Floor and ends of a robot's wire feeder box; 300 a year.

Datum: rear outer face (x), tray's underside (height), centre line (across, + toward the door).
- It sits in a channel tray: floor 3 mm, 134 mm inside, flanges 32 mm high.
- Screws through the floor, x/across: M8 at 19 and 77/±45; M6 at 141 and 249/0 and −40; M6 at 42/18 and 56; M4 at 125/32 and 56.
- Rear openings, height/across: 18 mm at 118/0; 32 mm at 70/37; a clamped 12 mm rod at 118/36.
- Front, at x = 275: 34 mm at 118/0; 18 mm at 118/36 (a rubber grommet bears the rod here), 195/42 and 72/−22.
- Hood: 140 mm wide, underside at 231.5; far upper edge bevelled 32 x 42; M4 at x = 14, across −12 and 46.
- Door hinge on the rear end: three 3 mm rivets, 60 mm apart, about height 128, across 61.
- Contents: 3.4 kg. The rod carries the torch cable ahead of the box.

One strip of 1.9 mm S235 sheet, laser-cut with its openings and bent up twice, gives the floor and both ends without a weld. The rod passes through both ends, 275 mm apart. They hold it as a couple, so neither thin wall has to resist its bending alone.

The floor is 127 mm wide and leaves 3.5 mm to each flange of the tray. Just above the flanges the ends widen to 139 mm, so that they close the box under the hood. Their far upper corners follow its bevel.

Two tabs, 24 mm wide, are bent from the rear end's top edge to carry the hood. Relief cuts beside them keep the bends from tearing the wall. Their 5.4 mm holes take clinch nuts, because an M4 thread in 1.9 mm sheet has fewer than three turns.

The floor's clearance holes line up with those of the tray, so the same screws hold both sheets.

The model, in CadQuery:

```python
"""Feeder frame. Floor and end walls; two tabs on the rear one carry the hood.
y is up and z across, + toward the door; the lists of screws count across the other way."""

import cadquery as cq

CLEAR = {3: 3.4, 4: 4.5, 5: 5.5, 6: 6.6, 8: 9, 10: 11, 12: 13.5, 16: 18}


def corners(w, h, x=0, y=0):
    return [(x + i * w / 2, y + j * h / 2) for i, j in ((1, 1), (-1, 1), (-1, -1), (1, -1))]


BUNDLE_SADDLE = dict(cables=(26,), m=6, span=38, wide=52, high=30, long=20, tapped=True)
TRAY_SCREWS = corners(58, 90, 48, 0)
TRAY_W = 140
TRAY_H = 32
TRAY_T = 3.04
FRAME_L, FRAME_H, FRAME_T, HOOD_BEVEL = 275, 228, 1.9, (32, 42)
TAB_SCREWS = [(14, 12), (14, -46)]
TAB_W = 24
CLINCH_HOLE = 5.4
HINGE_Y = 128
HINGE_KNUCKLE = 3.4
RIVET_AT = 7.1
RIVET_PITCH = 60
VALVE_SCREWS = [(125, -32), (125, -56)]
FEED_PLATE_SCREWS = corners(108, 40, 195, 20)
WIRE_Y = 118
FRONT_GROMMETS, REAR_GROMMETS = [(195, 42), (72, -22)], [(WIRE_Y, 0)]
BUNDLE_HOLE, ROD_HOLE = [(70, 37)], [(WIRE_Y, 36)]
STAND_X = 42
STAND_SCREWS = [(STAND_X, side * BUNDLE_SADDLE["span"] / 2 - BUNDLE_HOLE[0][1]) for side in (1, -1)]

HOOD_TOP = TRAY_T + FRAME_H + 0.5
WALL_RIVETS = [(HINGE_Y + k * RIVET_PITCH, (TRAY_W - HINGE_KNUCKLE) / 2 - RIVET_AT) for k in (-1, 0, 1)]
BEND_IN, BEND_OUT = 2, 2 + FRAME_T


def hood_line(half, low, top):
    """Inner corners of the hood, as (y, z)."""
    return [(low, -half), (top - HOOD_BEVEL[1], -half), (top, HOOD_BEVEL[0] - half), (top, half), (low, half)]


def frame_end():
    """An end wall, which is narrower between the tray's flanges."""
    line, foot = hood_line(TRAY_W / 2 - 0.5, TRAY_H + 1, TRAY_T + FRAME_H), TRAY_W / 2 - TRAY_T - 3.5
    return [(0, -foot), (TRAY_H + 1, -foot), *line, (TRAY_H + 1, foot), (0, foot)]


def level(y):
    """A workplane looking up at height y, with the screws' own count across."""
    return cq.Workplane(cq.Plane(origin=(0, y, 0), xDir=(1, 0, 0), normal=(0, 1, 0)))


floor, under = TRAY_T + FRAME_T, HOOD_TOP - FRAME_T

ends = (
    cq.Workplane("YZ")
    .polyline(frame_end())
    .close()
    .extrude(FRAME_L)
    .edges("|X")
    .filter(lambda e: e.Center().y > TRAY_H + 2)
    .fillet(3)
)
frame = (
    cq.Workplane("XY")
    .moveTo(0, 300)
    .vLineTo(TRAY_T + BEND_OUT)
    .tangentArcPoint((BEND_OUT, -BEND_OUT))
    .hLineTo(FRAME_L - BEND_OUT)
    .tangentArcPoint((BEND_OUT, BEND_OUT))
    .vLineTo(300)
    .hLineTo(FRAME_L - FRAME_T)
    .vLineTo(floor + BEND_IN)
    .tangentArcPoint((-BEND_IN, -BEND_IN))
    .hLineTo(FRAME_T + BEND_IN)
    .tangentArcPoint((-BEND_IN, BEND_IN))
    .vLineTo(300)
    .close()
    .extrude(TRAY_W, both=True)
    .intersect(ends)
)

for x, across in TAB_SCREWS:
    # bend relief
    relief = cq.Workplane("XY", origin=(x, under - 8, -across)).box(
        40, HOOD_TOP - under + 8, TAB_W + 5, centered=(True, False, True)
    )
    tab = (
        cq.Workplane("XY", origin=(0, 0, -across))
        .moveTo(0, under - 8)
        .vLineTo(HOOD_TOP - BEND_OUT)
        .tangentArcPoint((BEND_OUT, BEND_OUT))
        .hLineTo(FRAME_T + TAB_W)
        .vLineTo(under)
        .hLineTo(FRAME_T + BEND_IN)
        .tangentArcPoint((-BEND_IN, -BEND_IN))
        .vLineTo(under - 8)
        .close()
        .extrude(TAB_W / 2, both=True)
    )
    frame = frame.cut(relief).union(tab)

front, rear = cq.Workplane("YZ", origin=(FRAME_L - FRAME_T, 0, 0)), cq.Workplane("YZ")
for d, points, face in (
    (CLEAR[8], TRAY_SCREWS, level(TRAY_T)),
    (CLEAR[6], FEED_PLATE_SCREWS + STAND_SCREWS, level(TRAY_T)),
    (CLEAR[4], VALVE_SCREWS, level(TRAY_T)),
    (18, FRONT_GROMMETS + ROD_HOLE, front),
    (34, [(WIRE_Y, 0)], front),
    (12.5, ROD_HOLE, rear),
    (18, REAR_GROMMETS, rear),
    (32, BUNDLE_HOLE, rear),
    (CLINCH_HOLE, TAB_SCREWS, level(under)),
    (3.2, WALL_RIVETS, rear),
):
    frame = frame.cut(face.pushPoints(points).circle(d / 2).extrude(FRAME_T, combine=False))

result = frame
```
